A camera bar at the back of a crawler is aimed by hand, ±15 degrees about a cross axis. This arm joins it to the fixed lug. Datum: the axis; X forward, Y left from the crawler's centreline, Z up.

The lug side ends in a friction washer, 26 mm across, whose free face is at Y = −4. The arm lies against it on the right. Two hardened 5 mm pins at Z ±9 stand 3 mm out of that face and must end the travel. An M6 stud on a hand knob, 25 mm long with a 1.6 mm washer, clamps the arm; the lug behind the 1 mm friction washer has 12 mm of thread.

The bar's flat front wall is at X = 9, from Z 47 to 94, with M4 threads at Y −9.5, Z 60.5 and 80.5, 5 mm of screw each. From Z 43 upward a box stands at X = 42, and nothing may touch it at full tilt.

The bar weighs 1.2 kg, centred near Z 90; knocks reach 3 g. Wet air, 50 a year.

The tight spot is the box. At 15 degrees the arm's top front corner, at X 19 and Z 87, swings forward to X 41, 1 mm short of it. So the upright is only 10 mm deep and the two M4 heads are sunk 5 mm. Standing proud, the upper one would hit.

I mill the arm from 6061 as one profile 11 mm thick: a 13 mm radius boss that matches the washer, running up into the upright in front of the bar's wall. With 11 mm of arm and both washers, the 25 mm stud still has 11.4 mm in the lug.

Two arc slots, 4 mm deep, in the washer's side take the pins. Their ends stop the swing at 15 degrees, and both pins share the blow. The slots are blind, so the knob's side stays whole.

A 3 g knock is 35 N. About 50 mm above the upright's foot that is 1.8 N m, or 10 MPa on 10 x 11 mm. The screws' counterbores at most double it.

The model, in FreeCAD:

```python
"""Rear arm."""

import math
import FreeCAD as App
import Part
from FreeCAD import Vector

CLEARANCE = {2: 2.4, 2.5: 2.9, 3: 3.4, 4: 4.5, 5: 5.5, 6: 6.6, 8: 9}  # ISO 273
COUNTERBORE = {2: 4.2, 2.5: 5, 3: 6, 4: 8, 5: 10}
SLOT_PLAY = 0.3
BOTH = (1, -1)

REAR_PIVOT = (-228, 225)
REAR_SWING = 15
LUG_R = 13
LUG_Y = -3
EAR_T = 11
WASHER_T = 1
STOP_R = 9
STOP_PIN = 5
STOP_SLOT_DEPTH = 4
EAR_Y, EAR_HOLE = LUG_Y - WASHER_T, 6.4
REAR_X = -276
REAR_Z = 295.5
BAR_L = 57
ARM_SCREW_Z = 10
ARM_T = 10


def polar(radius, angle):
    """The point at that radius and angle in the XZ plane."""
    a = math.radians(angle)
    return Vector(radius * math.cos(a), 0, radius * math.sin(a))


def counterbored(m, sink, depth, mouth):
    """The cylinders of a counterbored screw hole that runs along -X from its mouth."""
    way = Vector(-1, 0, 0)
    return [
        Part.makeCylinder(COUNTERBORE[m] / 2, sink, mouth, way),
        Part.makeCylinder(CLEARANCE[m] / 2, depth, mouth, way),
    ]


def stop_slot(radius, pin, middle, swing, depth):
    """An arc slot along -Y from y = 0, whose ends stop a pin so many degrees to each side of its middle."""
    half = swing - math.degrees(SLOT_PLAY / 2 / radius)
    r = (pin + SLOT_PLAY) / 2
    start, end = middle - half, middle + half
    outer = Part.Arc(polar(radius + r, start), polar(radius + r, middle), polar(radius + r, end))
    end_cap = Part.Arc(polar(radius + r, end), polar(radius, end) + polar(r, end + 90), polar(radius - r, end))
    inner = Part.Arc(polar(radius - r, end), polar(radius - r, middle), polar(radius - r, start))
    start_cap = Part.Arc(polar(radius - r, start), polar(radius, start) + polar(r, start - 90), polar(radius + r, start))
    wire = Part.Wire([arc.toShape() for arc in (outer, end_cap, inner, start_cap)])
    return Part.Face(wire).extrude(Vector(0, -depth, 0))


def clamp_ear(stop_angle, swing):
    """The clamp screw's hole and the arc slots whose ends stop the swing."""
    mouth, way, lead = Vector(0, EAR_Y, 0), Vector(0, -1, 0), 0.3
    slots = [
        stop_slot(STOP_R, STOP_PIN, stop_angle + turn, swing, STOP_SLOT_DEPTH).translated(mouth)
        for turn in (0, 180)
    ]
    return slots + [
        Part.makeCylinder(EAR_HOLE / 2, EAR_T, mouth, way),
        Part.makeCone(EAR_HOLE / 2 + lead, EAR_HOLE / 2, lead, mouth, way),
    ]


ARM_X, ARM_Z = REAR_X + BAR_L - REAR_PIVOT[0], REAR_Z - REAR_PIVOT[1]

top = ARM_Z + ARM_SCREW_Z + 6.5
boss = Part.Arc(polar(LUG_R, 150), polar(LUG_R, 247.5), polar(LUG_R, 345)).toShape()
sides = Part.makePolygon([
    polar(LUG_R, 345),
    Vector(ARM_X + ARM_T, 0, 22),
    Vector(ARM_X + ARM_T, 0, top),
    Vector(ARM_X, 0, top),
    Vector(ARM_X, 0, 40),
    polar(LUG_R, 150),
])
outline = Part.Face(Part.Wire([boss] + sides.Edges))
outline.translate(Vector(0, EAR_Y, 0))
piece = outline.extrude(Vector(0, -EAR_T, 0))

corner = Vector(ARM_X, EAR_Y - EAR_T / 2, 40)
piece = piece.makeFillet(10, [e for e in piece.Edges if e.CenterOfMass.distanceToPoint(corner) < 0.01])

holes = clamp_ear(90, REAR_SWING)
for s in BOTH:
    mouth = Vector(ARM_X + ARM_T, EAR_Y - EAR_T / 2, ARM_Z + s * ARM_SCREW_Z)
    holes += counterbored(4, ARM_T / 2, ARM_T, mouth)
for hole in holes:
    piece = piece.cut(hole)

result = piece
Part.show(result)
```
